Design the rotor, with its shaft, for a dry vane pump: 1,450 rpm, anticlockwise seen from the outer end, 9.9 N m, 400 a year. The bore is 100 mm, its centre 4.95 mm off the shaft axis, and 132 mm lies between the end covers. Seven loose vanes, 3.92 mm thick, 38 mm wide and 131.8 mm long, are thrown out by rotation; air must get in under them.

Distances outward from each cover's inner face:
- Seals for a 30 mm shaft: 3 to 10 mm, both ends.
- Outer bearing, 20 x 52 x 15: from 17 mm, behind a 0.5 mm shim. It locates the rotor.
- Drive bearing, same size: from 18 mm, free to float.
- Fan, 18 mm bore, 6 x 6 x 32 key: 33 to 73 mm, drive end.

Air pressure pushes sideways with up to 1,430 N. The rotor may run 80 K hotter than the iron housing.

Heat decides the material. The bore comes within 45.05 mm of the axis. A 90 mm iron barrel grows 0.04 mm in radius at 80 K and still clears; aluminium would grow 0.08 mm and touch.

Barrel and shaft are one piece of GJS-600, turned from bar and ground, so seats, faces and barrel run true together. The barrel is 131.8 mm long, leaving 0.2 mm for end gaps.

The seven 4 mm slots lie 22 mm off the axis, which makes them about 39 mm deep. They run out at both ends for sawing. The web to the next slot is 5 mm. Two 5 mm holes, drilled before sawing, leave grooves 2 mm deep in each leading wall for air; the web there is 3 mm.

Seal lands are 29.95 mm with tapered lead-ins, bearing seats 20.01 mm, the fan seat 17.98 mm. Each shaft end stops 0.5 mm short of the piece it carries, so a washer and a screw in its M8 thread clamp that piece.

The model, in CadQuery:

```python
"""Rotor. Rotor and shaft are one piece, so that barrel, faces, shoulders and seats are ground true to each other.

The shaft lies along z, and so do the places named _X. The outer cover's inner face is at z = 0, the drive cover's at z = -132; the outer end points to +z.
"""

import cadquery as cq

THREADS = {8: (1.25, 6.8)}  # pitch, tap drill
ROTOR_D = 90
LENGTH = 132
OUTER_GAP, DRIVE_GAP = 0.05, 0.15  # cold; the rotor grows toward the drive end, and may run 80 K over the housing
ROTOR_L, ROTOR_X = LENGTH - OUTER_GAP - DRIVE_GAP, DRIVE_GAP - LENGTH
VANES, SLOT, SLOT_OFFSET = 7, 4, 22
ROOT_VENT_D, ROOT_VENT_OFFSET, ROOT_VENT_DEPTH = 5, 20.5, 40  # grooves in each slot's leading wall let air under the vane
BEARING_BORE = 20
BEARING_W = 15
BEARING_Z = 17
BEARING_TOP = BEARING_Z + BEARING_W
FLOAT = 1  # the drive bearing stands off its cover's shoulder, so a wave washer pressing inward on its outer ring loads both bearings through the shaft
DRIVE_Z, DRIVE_TOP = BEARING_Z + FLOAT, BEARING_TOP + FLOAT
SHIM = 0.5  # picked by the measured depth of the outer bearing in its cover, to give the outer gap
SHAFT_D, FAN_BORE, LIP_LEAD, SEAT_LEAD = 30, 18, (1.35, 3.5), (0.5, 1)  # lead-ins for seal lips (DIN 3760) and for seats: height, length
FAN_X = -223
FAN_RECESS = (26, 18)
SHAFT_ENDS = FAN_X + FAN_RECESS[1] + 0.5, BEARING_TOP - 0.5
FAN_KEY = (6, 6, 32, 3.5)
FAN_KEY_X = -184


def drilled(x, y, z, d, depth):
    """A hole toward -x that ends in the drill's point."""
    return (
        cq.Workplane("XY", origin=(x, y, z))
        .polyline([(0, 0), (0, d / 2), (-depth, d / 2), (-depth - 0.3 * d, 0)])
        .close()
        .revolve(360, (0, 0), (1, 0))
    )


def tapped(z, way, d, depth):
    """A threaded hole on the axis, drilled three pitches deeper."""
    pitch, drill = THREADS[d]
    end = cq.Workplane("XY", origin=(0, 0, z))
    thread = end.circle(d / 2).extrude(way * depth)
    return thread.union(end.circle(drill / 2).extrude(way * (depth + 3 * pitch)))


DRIVE_STEPS = [(FAN_BORE - 0.02, SHAFT_ENDS[0], SEAT_LEAD), (BEARING_BORE + 0.01, 0.5 - LENGTH - DRIVE_TOP, SEAT_LEAD), (SHAFT_D - 0.05, -LENGTH - DRIVE_Z, LIP_LEAD)]
OUTER_STEPS = [(BEARING_BORE + 0.01, SHAFT_ENDS[1], SEAT_LEAD), (SHAFT_D - 0.05, BEARING_Z - SHIM, LIP_LEAD)]


def journal(steps, face, way):
    """The outline of one end of the rotor, from its tip to the rim of its face."""
    points, r = [], 0
    for d, z, (rise, run) in steps:
        points += [(r, z), (d / 2 - rise, z), (d / 2, z - way * run)]
        r = d / 2
    return points + [(r, face), (ROTOR_D / 2, face)]


JOURNALS = journal(DRIVE_STEPS, ROTOR_X, -1), journal(OUTER_STEPS, -OUTER_GAP, 1)


def make_key(width, height, length, depth):
    return (
        cq.Workplane(cq.Plane((FAN_BORE / 2 - depth, 0, FAN_KEY_X), (0, 0, 1), (1, 0, 0)))
        .slot2D(length, width)
        .extrude(height)
    )


rotor = (
    cq.Workplane("XZ")
    .polyline(JOURNALS[0] + JOURNALS[1][::-1])
    .close()
    .revolve(360, (0, 0), (0, 1))
)

vents = [
    drilled(ROOT_VENT_DEPTH + 2, -ROOT_VENT_OFFSET, ROTOR_X + ROTOR_L * part, ROOT_VENT_D, ROOT_VENT_DEPTH)
    for part in (0.25, 0.75)
]
slot = (
    cq.Workplane("XY")
    .box(ROTOR_D, SLOT, LENGTH, centered=(False, True, False))
    .translate((0, -SLOT_OFFSET, -LENGTH))
)
for k in range(VANES):
    for tool in (*vents, slot):
        rotor = rotor.cut(tool.rotate((0, 0, 0), (0, 0, 1), 360 * k / VANES))

rotor = rotor.cut(make_key(*FAN_KEY))
for z, way in zip(SHAFT_ENDS, (1, -1)):
    rotor = rotor.cut(tapped(z, way, 8, 17))

result = rotor
```
